On a small rover each motor sits in a round aluminium housing, 56 mm across, whose axis runs level, 55 mm above the floor. An M5 set screw through the housing steadies the motor and needs a seat for its lock nut. The same part is to meet obstacles before the housing does. Datum: the housing's axis, in the screw's plane.

- The screw points outward, 14° above level, and ends 35 mm from the axis. The nut is 4.7 mm high and 8 mm across flats. Both go in with thread locker.
- Objects whose edge lies 12 to 20 mm below the axis must strike this part first, over at least 25 mm along the axis.
- It is held by that nut alone.
- One shape must fit left and right, front and rear.
- Knock: 80 N, level, toward the axis.
- Dusty floors, scraping.
- 80 a year.

The nut can only press the part on to the housing, so I let the housing carry most of the knock and shape the part as a saddle on its 56 mm skin. A 12 mm boss under the nut leaves 2 mm of material, its flat face 30 mm from the axis. The nut then ends at 34.7 mm, within the screw's length. The hole is 5.5 mm.

From there a strip 11 mm wide and 1.5 mm thick follows the housing down to a skid, 35° below level. The skid is a 12 mm rod, 32 mm long, with the housing's curve cut out of it. It stands 6 mm proud and is the foremost surface over the height asked for. Its ends are rounded by 2.5 mm so that they slide off edges.

A level knock 20 mm below the axis also tries to turn the saddle under the housing. The strip holds it back from the screw with 80 × 20 / 28.75 = 56 N. Beside the hole, where 6.5 × 2 mm is left, that makes 4.3 N/mm², about a tenth of PA12's strength.

The shape is symmetrical about the screw's plane, so one part serves all four places. PA12 withstands scraping, and powder printing makes the curved seat without tooling at 80 a year. It creeps under the nut, so the nut's grip fades; the thread locker then keeps screw and nut from turning.

CAD program (build123d, mm):

```python
"""Skid saddle. Lies on the housing under the steady screw's nut. The origin is on the housing's axis, in that screw's plane; X points outward, Y up, Z along the axis."""

from math import cos, radians, sin
from build123d import *

CLEAR = {2.2: 2.5, 2.9: 3.2, 3: 3.4, 4: 4.5, 5: 5.5}
HOUSING_D = 56
STEADY_ANGLE = 14
STEADY_BOSS_D = 12
STEADY_SEAT_R = 30
SKID_D, SKID_L, SKID_ANGLE, SHOE_T = 12, 32, 35, 1.5
UP = (Align.CENTER, Align.CENTER, Align.MIN)


def polar(r, angle, centre=(0, 0)):
    return centre[0] + r * cos(radians(angle)), centre[1] + r * sin(radians(angle))


def outward(angle):
    return Vector(*polar(1, angle))


def on(point, way, across=None):
    """The place at point whose Z looks along way."""
    return Location(Plane(point, x_dir=across, z_dir=way))


def pins(points, way, d, length, mode=Mode.ADD):
    with Locations(*[on(p, way) for p in points]):
        Cylinder(d / 2, length, align=UP, mode=mode)


def holes(points, way, d, depth):
    pins(points, way, d, depth, Mode.SUBTRACT)


seat, way = HOUSING_D / 2, outward(STEADY_ANGLE)
with BuildPart() as saddle:
    with Locations(polar(seat, -SKID_ANGLE)):
        Cylinder(SKID_D / 2, SKID_L)
    fillet(saddle.edges().filter_by(GeomType.CIRCLE), 2.5)
    with BuildSketch(Plane.XZ.rotated((0, 0, -SKID_ANGLE))), Locations((seat, 0)):
        Rectangle(2 * SHOE_T, STEADY_BOSS_D - 1)
    revolve(axis=Axis.Z, revolution_arc=SKID_ANGLE + STEADY_ANGLE)
    pins([way * STEADY_SEAT_R], -way, STEADY_BOSS_D, STEADY_BOSS_D)
    Hole(seat)
    holes([(0, 0, 0)], way, CLEAR[5], HOUSING_D)

result = saddle.part
```
